This part joins the lower arm of a walking aid to the outside of the wearer's calf, 330 to 400 mm round. Its datum is an M5 screw's axis on the arm's flat inner face: the arm is 28 mm wide, and along it runs a groove 5.6 mm wide and 2.3 mm deep that continues at least 11.8 mm below the screw; the screw is set anywhere along 25 mm and threads into a steel plate 22 × 12 × 4 mm, which must lie on the calf's side without being felt. A foam pad 3 mm thick, 58 mm long round the calf and 32 mm high, is glued inside the cuff over the plate. The calf's surface slopes 12 degrees outward going down. A strap 25 mm wide and 1.5 mm thick goes round the calf and folds back on itself at both ends. Each stride brings 9 N at the knee axis, up to 52 mm above the screw; 4,000 a year, worn over clothes.

A curved shell, a flat mounting face and strap slots in one piece suit injection moulding. PA6 without glass lets the thin wings give with the calf.

The shell is 2.5 mm thick and about 90 mm wide, with 54.8 mm inner radius, near the calf's own 53 to 64 mm. It leans 12 degrees to follow the leg. Its wings run on straight beyond 36 degrees each side, and its lower edge is cut up in the middle.

A cored boss, as wide as the arm, carries the shell 6 mm off it. The steel plate sinks into a pocket from the calf's side. Only a 2.8 mm floor is clamped between plate and arm.

One screw would let the cuff turn. A key, 5.35 mm wide and 2 mm high, runs in the groove 8.5 mm below the screw. If the clamp slips, it takes 9 × 52 / 8.5 = 55 N, about 2 MPa in shear.

Each wing has an upright slot about 4 mm wide and 37.5 mm long, and a bar outside it for the strap to fold round.

CAD program (build123d, mm):

```python
"""Shin cuff. A butterfly shell on a cored boss, with a key that runs in the arm's slot."""

import functools
from math import copysign
from build123d import *

CLEARANCE = {3: 3.4, 4: 4.5, 5: 5.5}
MOULD_DRAFT = 1
ARM_W = 28
KEY_W, KEY_L, KEY_H, KEY_Y = 5.35, 6, 2, -8.5
ARM_WALL = 2.6
CUFF_T, CUFF_R, CUFF_ARC, CUFF_STANDOFF, CUFF_TILT = 2.5, 56, 36, 6, 12
CUFF_HALF_W, CUFF_CROWN, CUFF_WING_TOP, CUFF_WING_FOOT, CUFF_WAIST = 45, 25, 17, -42, -15
CUFF_SLOT_X, CUFF_SLOT_W, CUFF_SLOT_TOP, CUFF_SLOT_FOOT = 36.6, 4.2, 6, -31.5
CUFF_BOSS_L = 38
CUFF_NUT_L, CUFF_NUT_W, CUFF_NUT_PLAY, CUFF_FLOOR = 22, 12, 0.3, 2.8  # a tapped plate under the pad


def stations(path):
    """Frames along a strip's middle line. A step is a length, or (radius, degrees to the left)."""
    at, found = Location(), []
    for step in path:
        if isinstance(step, tuple):
            side = copysign(step[0], step[1])
            found.append([at * Pos(0, side) * Rot(0, 0, step[1] * part) * Pos(0, -side) for part in (0, 0.5, 1)])
        else:
            found.append([at, at * Pos(step, 0)])
        at = found[-1][-1]
    return found


def end_of(path):
    return stations(path)[-1][-1]


SHELL = Pos(0, 0, -CUFF_STANDOFF - CUFF_T / 2) * Rot(-90 - CUFF_TILT, 0, 0)  # in the cuff: y toward the shin, z up it
WING = end_of([(CUFF_R, CUFF_ARC)])


@functools.cache
def shin_side(offset):
    """All that lies on the shin's side of a face so far outboard of the cuff's middle."""
    wing = [(WING * Pos(along, -offset)).position for along in (0, CUFF_HALF_W)]
    with BuildPart() as room:
        with BuildSketch(Plane(SHELL)):
            with BuildLine():
                ThreePointArc((-wing[0].X, wing[0].Y), (0, -offset), wing[0])
                Polyline(wing[0], wing[1], (wing[1].X, 2 * CUFF_R), (-wing[1].X, 2 * CUFF_R), (-wing[1].X, wing[1].Y), (-wing[0].X, wing[0].Y))
            make_face()
        extrude(amount=2 * CUFF_HALF_W, both=True)
    return room.part


def cuff_nut_outline(play=0):
    with BuildSketch() as outline:
        RectangleRounded(CUFF_NUT_L + play, CUFF_NUT_W + play, CUFF_NUT_W / 4)
    return outline.sketch


@functools.cache
def cuff_room():
    """What the mould's shin side forms under the pad: the nut's pocket, and a coring beside it."""
    with BuildPart() as room:
        with BuildSketch(Plane.XY.offset(-CUFF_FLOOR)):
            add(cuff_nut_outline(CUFF_NUT_PLAY))
            with Locations((0, -(ARM_W + CUFF_NUT_W) / 4)):
                SlotOverall(CUFF_NUT_W, ARM_WALL)
        extrude(amount=-CUFF_R / 4, taper=-MOULD_DRAFT)
    return room.part


deep = CUFF_R / 2 + CUFF_STANDOFF
half = [(CUFF_HALF_W, CUFF_WING_FOOT), (CUFF_HALF_W, CUFF_WING_TOP)]
with BuildPart() as shell:
    with BuildSketch(Plane.XY.offset(-deep)) as outline:
        Polygon((0, CUFF_WAIST), *half, (0, CUFF_CROWN), *[(-x, y) for x, y in half[::-1]], align=None)
        for height, radius in ((CUFF_WAIST, 30), (CUFF_WING_FOOT, 8), (CUFF_WING_TOP, 17), (CUFF_CROWN, 60)):
            fillet([v for v in outline.vertices() if abs(v.Y - height) < 1e-6], radius)
    extrude(amount=deep, taper=MOULD_DRAFT)
    add(shin_side(CUFF_T / 2), mode=Mode.INTERSECT)
    with BuildSketch(Plane.XY.offset(-deep)):
        with Locations(*[(x, (CUFF_SLOT_TOP + CUFF_SLOT_FOOT) / 2) for x in (-CUFF_SLOT_X, CUFF_SLOT_X)]):
            SlotOverall(CUFF_SLOT_TOP - CUFF_SLOT_FOOT, CUFF_SLOT_W - 0.4, rotation=90)  # for 25 mm webbing
    extrude(amount=deep, taper=-MOULD_DRAFT, mode=Mode.SUBTRACT)
with BuildPart() as boss:
    with BuildSketch(Plane.XY.offset(-deep / 2)):
        with Locations((0, (CUFF_BOSS_L - ARM_W) / 2)):
            SlotOverall(CUFF_BOSS_L, ARM_W, rotation=90)
    extrude(amount=deep / 2, taper=MOULD_DRAFT)
    with BuildSketch() as coring:
        with Locations((0, (CUFF_BOSS_L - ARM_W) / 2)):
            SlotOverall(CUFF_BOSS_L - 2 * ARM_WALL, ARM_W - 2 * ARM_WALL, rotation=90)
        with Locations((0, CUFF_NUT_W / 2 + ARM_WALL)):
            Rectangle(ARM_W, ARM_W, align=(Align.CENTER, Align.MAX), mode=Mode.SUBTRACT)
        Rectangle(CUFF_T, CUFF_BOSS_L, align=(Align.CENTER, Align.MIN), mode=Mode.SUBTRACT)
        fillet([v for v in coring.vertices() if abs(v.X) < CUFF_T or v.Y < CUFF_NUT_W / 2 + ARM_WALL + 0.1], 1)
    extrude(amount=-deep / 2, taper=MOULD_DRAFT, mode=Mode.SUBTRACT)
with BuildPart() as cuff:
    add([shell.part, boss.part])
    with BuildSketch():
        with Locations((0, KEY_Y)):
            SlotOverall(KEY_L, KEY_W, rotation=90)
    extrude(amount=KEY_H, taper=MOULD_DRAFT)
    add(shin_side(-CUFF_T / 2), mode=Mode.SUBTRACT)
    add(cuff_room(), mode=Mode.SUBTRACT)
    Hole(CLEARANCE[5] / 2)

result = cuff.part
```
